- The stiff base under a bicycle seat's padding; it passes the rider's weight into three coil springs.
- Datum: x forward from the seat's middle, z up from the front spring's top face.
- Each spring ends in a flat steel eye, held by a vertical M8 bolt from below that reaches 8 mm above the eye. Eyes: x = 47.5, y = 0, z = 0; x = −39, y = ±55, z = 4 mm.
- The springs are 39.5 mm across and move below it.
- The padding leans forward 2.6°. Its outline is an oval, 220 × 143 mm; stay 5 mm inside it, and at most 18 mm above each eye.
- Bolts must hold for years and come out without opening the padding.
- Loads: 1,000 N repeated in the middle; 650 N near either end; 395 N of pull at the front bolt.
- 30,000 a year, used outdoors.

Glass-filled nylon, PA6-GF30, is injection moulded over three blind M8 steel inserts. The bolts clamp each spring eye against the insert's steel collar, so no plastic creeps in the joint. Each insert is a 12 mm hexagon against turning, with a groove down to 10 mm against pulling out. The 395 N pull bears on about 46 mm² there, or 9 MPa.

The deck is 3.5 mm thick and stiffened by nine ribs, 12 mm deep and 2.6 mm thick. One rib joins the two rear bosses. The ribs are cut back over a 42 mm circle at each spring, to clear the coils. A flange round the deck carries the padding's rim; its edge is rounded 1.5 mm so that it does not cut the foam.

The bosses stand vertical while deck and flange lean 2.6° with the padding. The mould opens along the bosses, with draft on ribs and bosses, and parts round the flange's edge.

The part in CadQuery (millimetres):

```python
"""Shell. z = 0 is the middle of the padding's rim, 0.8 mm below the front spring's top face."""

import math
import cadquery as cq

DOME_H = 4
INSERT_L = 12
INSERT_AF = 12
COLLAR_D = 16
COLLAR_T = 1.6
WAIST_D, WAIST_Z, WAIST_H = 10, 6, 3  # the groove that anchors them
FRONT_X, REAR_X = 47.5, -39
REAR_Y = 55  # half the spacing of the rear pair, under the sit bones
RAIL_D = 7
BRACE_D = 4
WIRE_D = 4.5
COIL_PITCH = 14.6
COIL_TURNS = 2.7
STEEP_END, FLAT_END = 135, 45  # degrees that climb in the half turn between coil and eye
STEEP_PITCH = 20  # opens the steep end wide enough to let the upper bolt and its washer in
EYE_SINK = 3  # the upper eyes stand this far up inside the top's rim
PAD_HALF_L = 71.5
PAD_HALF_W = 110
PLAN_FULLNESS = 2.5  # power of the outline's superellipse
COVER_T = 1
HEM_Z = 5  # the padding's cover is glued under the flange, its underside this high over the rim, clear of the loaded coils whichever way they are turned
COVER_TURN_IN = 20
WALL, DECK_Z, DRAFT, ROOT_R = 3.5, 18, 1, 1
SHELL_INSET, SHELL_EDGE_R = 6, 1.5  # 4 mm of foam wrap the flange's rounded edge
SKIRT_INSET, SKIRT_RUN = 18, 3
RIB_T, RIB_Z, COIL_ROOM = 2.6, 2.5, 42  # the ribs are notched over each coil
RIBS = [*[(0, k * REAR_Y / 2, 2 * PAD_HALF_L, RIB_T) for k in range(-2, 3)], (REAR_X, 0, RIB_T, 2 * REAR_Y),
        *[(REAR_X + k * (FRONT_X - REAR_X) / 4, 0, RIB_T, 2 * PAD_HALF_W) for k in range(1, 4)]]  # x, y, length, width
BOSS_D, BULGE_TAPER = 20, 5  # the skirt bulges round each insert
SPRUE_X, SPRUE_D, SPRUE_Z = -44, 5, 20.5  # the sprue is cut off 0.5 mm over the deck, deep under the foam
STEEP_RISE = STEEP_PITCH * STEEP_END / 360
SPRING_H = STEEP_RISE + COIL_PITCH * (COIL_TURNS + FLAT_END / 360) + WIRE_D
RAIL_TOP = DOME_H + RAIL_D
SEATS = [(FRONT_X, 0, RAIL_TOP), (REAR_X, -REAR_Y, RAIL_TOP + BRACE_D), (REAR_X, REAR_Y, RAIL_TOP + BRACE_D)]  # under each spring
LEAN = math.degrees(math.atan2(BRACE_D, FRONT_X - REAR_X))  # the brace lifts the rear
RIM_Z = RAIL_TOP + SPRING_H - EYE_SINK + FRONT_X * math.tan(math.radians(LEAN))
BOSSES = [(x, y, z + SPRING_H + COLLAR_T - RIM_Z) for x, y, z in SEATS]  # from the middle of the rim
UNDER_Z = HEM_Z + COVER_T  # the underside of the shell's flange
FLANGE_Z = UNDER_Z + WALL  # its top
BOSS_PLAN = [(x - FLANGE_Z * math.tan(math.radians(LEAN)), y) for x, y, z in SEATS]  # where the bosses pass the leaning flange


def tilt(part):
    """The part, leaning as the top does."""
    return part.rotate((0, 0, 0), (0, 1, 0), LEAN)


def copies(points, shape):
    """The shape, repeated at each point."""
    return cq.Workplane("XY").pushPoints(points).eachpoint(lambda loc: shape.moved(loc))


def oval(half_l, half_w, z):
    """The top's outline, at a height."""
    turns, points = [math.tau * k / 24 for k in range(25)], []
    for t in turns[:-1]:
        reach = (abs(math.cos(t)) ** PLAN_FULLNESS + abs(math.sin(t)) ** PLAN_FULLNESS) ** (-1 / PLAN_FULLNESS)
        points.append((half_l * reach * math.cos(t), half_w * reach * math.sin(t)))
    outline = cq.Workplane("XY", origin=(0, 0, z))
    return outline.spline(points, periodic=True, parameters=turns, makeWire=True).val()


def oval_block(z0, inset0, z1, inset1):
    """A tapered block on the top's outline, between two heights over the rim."""
    wires = [oval(PAD_HALF_L - inset, PAD_HALF_W - inset, z) for z, inset in ((z0, inset0), (z1, inset1))]
    return cq.Workplane(obj=cq.Solid.makeLoft(wires))


def shell_outside():
    """The shell as a solid: flange, skirt and deck."""
    bulge_h = DECK_Z - FLANGE_Z
    bulge = cq.Solid.makeCone(
        BOSS_D / 2 + bulge_h * math.tan(math.radians(BULGE_TAPER)), BOSS_D / 2, bulge_h, pnt=cq.Vector(0, 0, FLANGE_Z)
    )
    shell = (
        oval_block(UNDER_Z, SHELL_INSET, FLANGE_Z, SHELL_INSET)
        .faces("|Z").edges().fillet(SHELL_EDGE_R)
        .union(oval_block(FLANGE_Z, SKIRT_INSET, DECK_Z, SKIRT_INSET + SKIRT_RUN))
        .union(copies(BOSS_PLAN, bulge))
    )
    flange = shell.faces("|Z").faces(">Z[-2]").val()
    deck = shell.faces("|Z").faces(">Z").val()
    return shell.newObject(flange.innerWires()[0].Edges() + deck.Edges()).fillet(2 * ROOT_R)


def shell_hollow():
    """The room under the deck, between the ribs and bosses."""
    rib_h = DECK_Z + WALL
    slim = 2 * rib_h * math.tan(math.radians(DRAFT / 2))
    ribs = cq.Workplane("XY")
    for x, y, length, width in RIBS:
        ribs = ribs.union(
            cq.Workplane("XY", origin=(x, y, -WALL))
            .rect(length - slim, width - slim)
            .workplane(offset=rib_h)
            .rect(length, width)
            .loft(ruled=True)
        )
    above = cq.Workplane("XY", origin=(0, 0, RIB_Z)).box(
        4 * PAD_HALF_L, 4 * PAD_HALF_W, 3 * DECK_Z, centered=(True, True, False)
    )
    coil_room = cq.Solid.makeCone(
        COIL_ROOM / 2 + DECK_Z / 2, COIL_ROOM / 2, DECK_Z / 2, pnt=cq.Vector(0, 0, -DECK_Z / 2)
    )
    ribs = ribs.intersect(tilt(above)).cut(copies(BOSSES, coil_room))

    boss = cq.Solid.makeCone(BOSS_D / 2, BOSS_D / 2 + DECK_Z * math.tan(math.radians(DRAFT)), DECK_Z)
    lean = math.radians(LEAN)
    up = cq.Vector(math.sin(lean), 0, math.cos(lean))
    return (
        tilt(oval_block(0, SKIRT_INSET, DECK_Z - WALL, COVER_TURN_IN + SKIRT_RUN))
        .cut(ribs)
        .cut(copies(BOSSES, boss))
        .faces(cq.selectors.DirectionMinMaxSelector(up, True, 0.001))
        .edges()
        .fillet(ROOT_R)
    )


def insert_outside():
    """An insert as a solid, its collar under z = 0: a hexagon against turning, grooved against pulling out."""
    corner_r = INSERT_AF / 2 / math.cos(math.radians(30))
    corners = [math.radians(30 + 60 * k) for k in range(6)]
    hexagon = (
        cq.Workplane("XY")
        .polyline([(corner_r * math.cos(a), corner_r * math.sin(a)) for a in corners])
        .close()
        .extrude(INSERT_L - COLLAR_T)
    )
    groove = (
        cq.Workplane("XY", origin=(0, 0, WAIST_Z - COLLAR_T))
        .circle(COLLAR_D / 2)
        .circle(WAIST_D / 2)
        .extrude(WAIST_H)
    )
    return cq.Workplane("XY").circle(COLLAR_D / 2).extrude(-COLLAR_T).union(hexagon).cut(groove)


def shell_solid():
    """The shell before it is hollowed, as it leans: ribs and bosses reach below the flange."""
    boss = cq.Solid.makeCone(BOSS_D / 2, BOSS_D / 2 + WALL * math.tan(math.radians(DRAFT)), WALL)
    sprue = cq.Workplane("XY", origin=(SPRUE_X, 0, SPRUE_Z)).circle(SPRUE_D / 2).extrude(-WALL / 2)
    return (
        tilt(shell_outside())
        .union(tilt(oval_block(RIB_Z, COVER_TURN_IN + 2 * SKIRT_RUN, UNDER_Z, COVER_TURN_IN + ROOT_R)))
        .union(copies(BOSSES, boss))
        .union(sprue)
    )


insert = insert_outside()
result = shell_solid().cut(shell_hollow()).cut(copies(BOSSES, insert.val()))
```
